We need the middle housing of a servo motor. It holds the stator stack against 10 Nm and joins the two end shields, 65 mm apart. Measure from its front face, with x to the right seen from behind and y up.

The stack is 86.09 mm across and 58 long. It starts at 3, and its length varies by a few tenths. The shields enter with lips 2.8 long, 84.94 across in front and 86.14 behind, each with a 1 mm O-ring at its root. Four M5 screws pass right through at (20, 43) and each quarter turn. A 3 mm dowel stands 5 into each end at (-17, 43.5).

The outside continues the shields: a 96 mm square with 18 mm corner channels, through which a key reaches the mounting screws. It gets to 110 °C and sees coolant. Volume is 20,000 a year.

The outline is the same from end to end, so an extrusion in 6063-T6 suits it, with no draft in the bore. The 5.5 mm screw holes come with the profile, as do four 7 mm holes that lighten the thick ends of the flats.

Bored to 86, the shell grips the stack by 0.09 mm. Over 90 K the aluminium outgrows steel by just that much. So only the first 36 mm are a shrink seat, which centres the stack. Behind it the bore opens to 86.2 for a film of adhesive over 22 mm, where 10 Nm makes 0.04 MPa of shear.

A step 3 mm from the front stops the stack, and 1.2 mm between stack and rear lip takes up its varying length. At each mouth the bore widens by 0.7 a side for 1.4 mm, which squeezes the O-ring by 27%. The dowel holes are 3.1 wide and 6 deep.

CAD program (FreeCAD, mm):

```python
"""Stator shell."""

import math
import FreeCAD as App
import Part
from FreeCAD import Vector

FRAME, FLAT, CHANNEL_R, EDGE_R = 96, 60, 7.5, 1.5
SHELL_L = 65
RELIEF_AT = (-24.4, 42.3)
RELIEF_D = 7
FRONT_REGISTER = 85
REAR_REGISTER = 86.2
LIP_LEAD_IN = 0.3
GLAND_STEP = 0.7
GLAND_L = 1.4
TIE_AT = (20, 43)
TIE_HOLE = 5.5
DOWEL_AT = (-17, 43.5)
DOWEL_DEEP = 5
DOWEL_HOLE = 3.1
SHEET_T = 0.5
SHELL_STEP = 3
SHELL_BORE = 86
SHRUNK_SHEETS = 72  # behind these the bore is wider by a film of adhesive, which holds the stack when the shell outgrows its shrink fit


def polar(r, angle):
    return r * math.cos(math.radians(angle)), r * math.sin(math.radians(angle))


def round_about(at, count=4):
    """A place, repeated evenly about the axis."""
    return [polar(math.hypot(*at), math.degrees(math.atan2(at[1], at[0])) + k * 360 / count) for k in range(count)]


TIES, RELIEFS = round_about(TIE_AT), round_about(RELIEF_AT)


def upright_edges(shape):
    """The edges along z, each with its distance from the axis."""
    return [(e, math.hypot(e.CenterOfMass.x, e.CenterOfMass.y)) for e in shape.Edges if e.BoundBox.ZLength > SHELL_L / 2]


def body():
    wide = Part.makeBox(FRAME, FLAT, SHELL_L, Vector(-FRAME / 2, -FLAT / 2, 0))
    tall = Part.makeBox(FLAT, FRAME, SHELL_L, Vector(-FLAT / 2, -FRAME / 2, 0))
    solid = wide.fuse(tall).removeSplitter()
    # the channels' corners lie nearer the axis than the outer corners
    between = (math.hypot(FLAT / 2, FLAT / 2) + math.hypot(FRAME / 2, FLAT / 2)) / 2
    # round every outer corner
    solid = solid.makeFillet(EDGE_R, [e for e, r in upright_edges(solid) if r > between])
    return solid.makeFillet(CHANNEL_R, [e for e, r in upright_edges(solid) if r < FLAT * 0.72])


def turned(*profile):
    """A solid of revolution about z, from corners given as (diameter, z)."""
    points = [Vector(d / 2, 0, z) for d, z in profile]
    face = Part.Face(Part.makePolygon(points + points[:1]))
    return face.revolve(Vector(0, 0, 0), Vector(0, 0, 1), 360)


def gland(register, z, way):
    """The step for an O-ring in the shell's mouth, from the joint face at z."""
    d = register + 2 * GLAND_STEP
    return [(d + 2 * LIP_LEAD_IN, z), (d, z + way * LIP_LEAD_IN), (d, z + way * GLAND_L), (register, z + way * GLAND_L)]


def shell_bore():
    """From the rear: gland, register and bonded length, shrink seat, and the step that stops the stack."""
    seat_end = SHELL_STEP + SHRUNK_SHEETS * SHEET_T
    return [*gland(REAR_REGISTER, SHELL_L, -1), (REAR_REGISTER, seat_end), (SHELL_BORE, seat_end - LIP_LEAD_IN), (SHELL_BORE, SHELL_STEP), (FRONT_REGISTER, SHELL_STEP)]


shell = body()
holes = [Part.makeCylinder(TIE_HOLE / 2, SHELL_L + 2, Vector(x, y, -1)) for x, y in TIES]
holes += [Part.makeCylinder(RELIEF_D / 2, SHELL_L + 2, Vector(x, y, -1)) for x, y in RELIEFS]
for z in (0, SHELL_L):
    holes.append(Part.makeCylinder(DOWEL_HOLE / 2, 2 * (DOWEL_DEEP + 1), Vector(*DOWEL_AT, z - DOWEL_DEEP - 1)))
shell = shell.cut(turned((0, SHELL_L), *shell_bore(), *reversed(gland(FRONT_REGISTER, 0, 1)), (0, 0)))
for hole in holes:
    shell = shell.cut(hole)

result = shell
Part.show(result)
```
